- Upright shaft that swings one door of a delivery robot's bay; 12,000 a year.
- Datum: its axis, with z = 0 on the top of the bay's shelf.
- Bushes, 10 mm bore: z −3 to 1 below, z 309 to 313 above. Their flanges face each other.
- Gear motor above: a 6 mm shaft with two flats 5 apart reaches down to z 298.5.
- Door arm: z 85.5 to 245.5. It grips the shaft through two tolerance rings for a 12 mm shaft, each 12 long, pushed in from the arm's two ends. They slip at up to 2.4 N m together, and the arm must not creep along the shaft.
- A rubber grommet for a 12 mm shaft seals at z 3 to 9.
- Guide link of the door: z 278.5 to 281.5. It strikes the side of the shaft when the door is fully shut and fully open, and so stops it; the shaft must be plain and round there.
- Leaf: 11 N, its weight up to 160 mm from the axis.
- Free room below: to z −6. Spilt drinks and wiping are possible.

The rings need a smooth, accurate 12 mm surface that can get wet. Ground 303 stainless bar has it without plating, and it turns well.

Only the arm's length stays at 12 mm. Outside it I relieve the shaft to 11.8, so each ring slides freely to its seat and is pressed only there. The ends are turned to 9.94 for the bushes, with shoulders that leave 0.6 mm of end play. The leaf's 11 N loads each bush with about 6 N.

Torque comes in through a broached socket with two flats, 15 mm deep, of which the motor's shaft fills 14. An M4 set screw only takes up play.

Two 3 mm cross holes take pins just outside the arm. It rests on the lower pin and has 0.8 mm under the upper one, so it can slip round but not creep along.

CAD program (FreeCAD, mm):

```python
"""Door shaft. Here z counts from the robot's floor: the top of the shelf, z = 0 in the brief, is at 255. The broached socket carries the gear motor's torque on two flats; the set screw only takes up the play."""

import math
import FreeCAD as App
import Part
from FreeCAD import Vector

Y = Vector(0, 1, 0)
Z = Vector(0, 0, 1)
SPRING_PIN_D = 3
PIN_D = 10
SHELF_Z = 252
ROOF_Z = 565
SHEET_T = 3
SHELF_TOP, ROOF_TOP = SHELF_Z + SHEET_T, ROOF_Z + SHEET_T
ARM_Z = 420.5
ARM_H = 160
SHAFT_D = 12
SHAFT_END = 250
MOTOR_SHAFT_D = 6
MOTOR_FLATS = 5
COUPLING_Z = 557


def turned(profile):
    """A body of revolution about z from (radius, z) corners."""
    points = [Vector(r, 0, z) for r, z in profile]
    face = Part.Face(Part.makePolygon(points + [points[0]]))
    return face.revolve(Vector(0, 0, 0), Z, 360)


ARM_PIN_Z = [ARM_Z + k * (ARM_H / 2 + SPRING_PIN_D / 2 + play) for k, play in ((-1, 0.04), (1, 0.8))]  # the arm rests on the lower of two cross pins
SHAFT_TOP, JOURNAL_D = ROOF_TOP - 0.5, PIN_D - 0.06
SHAFT_SHOULDERS = (SHELF_TOP + 1, ROOF_Z - 1.6)
SHAFT_SOCKET_L, SHAFT_BORE_L, SHAFT_MOUTH_D, SHAFT_CENTRE_D, SHAFT_LEAD, SHOULDER_LEAD = 15, 20, 7, 4, 1, 0.2
SHAFT_RELIEF_D, SHAFT_LANDS = SHAFT_D - 0.2, (ARM_Z - ARM_H / 2, ARM_Z + ARM_H / 2)  # outside the arm the shaft is thinner, so that each ring slides freely up to its seat
SHAFT_ENDS = [[(JOURNAL_D / 2 - SHAFT_LEAD, end), (JOURNAL_D / 2, end + k * SHAFT_LEAD), (JOURNAL_D / 2, shoulder), (SHAFT_RELIEF_D / 2 - SHOULDER_LEAD, shoulder),
               (SHAFT_RELIEF_D / 2, shoulder + k * SHAFT_LEAD), (SHAFT_RELIEF_D / 2, land), (SHAFT_D / 2, land + k * SHAFT_LEAD)]
              for end, shoulder, land, k in zip((SHAFT_END, SHAFT_TOP), SHAFT_SHOULDERS, SHAFT_LANDS, (1, -1))]


def two_flats(z):
    """The section of the gear motor's shaft."""
    r, v = MOTOR_SHAFT_D / 2, MOTOR_FLATS / 2
    u = math.sqrt(r ** 2 - v ** 2)
    a, b, c, d = Vector(u, -v, z), Vector(u, v, z), Vector(-u, v, z), Vector(-u, -v, z)
    return Part.Face(Part.Wire([
        Part.Arc(a, Vector(r, 0, z), b).toShape(),
        Part.LineSegment(b, c).toShape(),
        Part.Arc(c, Vector(-r, 0, z), d).toShape(),
        Part.LineSegment(d, a).toShape(),
    ]))


shaft = turned([(0, SHAFT_END + SHAFT_CENTRE_D / 2), (SHAFT_CENTRE_D / 2, SHAFT_END), *SHAFT_ENDS[0], *SHAFT_ENDS[1][::-1], (0, SHAFT_TOP)])

bore = Part.makeCylinder(MOTOR_FLATS / 2, SHAFT_BORE_L, Vector(0, 0, SHAFT_TOP - SHAFT_BORE_L), Z)
mouth = Part.makeCone(SHAFT_MOUTH_D / 2 - 2, SHAFT_MOUTH_D / 2, 2, Vector(0, 0, SHAFT_TOP - 2), Z)
shaft = shaft.cut([bore, mouth]).removeSplitter()

socket = two_flats(SHAFT_TOP - SHAFT_SOCKET_L).extrude(Z * SHAFT_SOCKET_L)
set_screw = Part.makeCylinder(2, SHAFT_D, Vector(0, 0, COUPLING_Z), Y)
shaft = shaft.cut([socket, set_screw]).removeSplitter()

pins = [Part.makeCylinder(SPRING_PIN_D / 2, 2 * SHAFT_D, Vector(0, -SHAFT_D, z), Y) for z in ARM_PIN_Z]
shaft = shaft.cut(pins).removeSplitter()

result = shaft
Part.show(result)
```
